This rail is one long side of the top rim of a welded test frame, in which cords over pulleys bend a dummy trunk. Positions are measured along the rail's centreline from its middle.

- Meets a short rail of 25 mm square tube at each end, at right angles and flush; the corner centrelines are 1535 mm apart.
- Stands on a leg at each corner and on two posts at ±62.5 mm, all 25 mm square.
- Carries two pulley stubs of 25 mm square tube on its outer face at ±228 mm, slanting 45° toward the middle. Each pulley sits 89 mm out from the centreline and takes a cord with 58 N, which arrives level and leaves straight down.
- On one of the two rails, a removable camera mast hangs by two hooks, 20 mm to each side of the middle.
- The rim must show no open tube ends.
- At most 2.5 kg, since the rig is carried by two people.
- Indoors; two a year.

All the neighbours are 25 mm square, so the rail is too, and every face comes out flush for welding. I take S235 tube, sawn to length.

The load is small. A stub's root is 165 mm from a post on a 705 mm span, and its slant brings the pulley to 89 mm from that post. With 58 N down there, the rail bends with about 8 N m, or 7 MPa; the level pull, even without help from the posts, adds about 17 MPa. The mass therefore sets the wall: with 2 mm the rail weighs 2.1 kg, with 3 mm it would be about 3.1 kg and over the limit.

Both ends are mitred at 45°, 1535 mm apart on the centreline, which makes 1560 mm over the points. A square butt joint would be quicker to saw, but would leave an open end at each corner. There are no holes: legs, posts and stubs are welded on, and the mast only hooks over.

The model, in OpenSCAD:

```openscad
// Long top rail, from the corner centreline at z = 0 to the other at z = 1535; the brief's middle is at z = 767.5, and the outer face looks toward +x.

$fn = 96;

TUBE = 25;
TUBE_WALL = 2;
TUBE_R = 3;
FRAME_Y = 1560;
RAIL_Y = (FRAME_Y - TUBE) / 2;

module rounded_square(size, r) {
    offset(r) offset(delta = -r) square(size, center = true);
}

// Square tube along z; the mitres lean toward x.
module make_tube(size, length, start, end) {
    intersection() {
        translate([0, 0, -size])
            linear_extrude(length + 2 * size)
                difference() {
                    rounded_square(size, TUBE_R);
                    rounded_square(size - 2 * TUBE_WALL, TUBE_R - TUBE_WALL);
                }
        // side view between the mitres
        rotate([90, 0, 0])
            linear_extrude(2 * size, center = true)
                polygon([
                    [-size, -size * tan(start)],
                    [size, size * tan(start)],
                    [size, length + size * tan(end)],
                    [-size, length - size * tan(end)]
                ]);
    }
}

make_tube(TUBE, 2 * RAIL_Y, -45, 45);
```
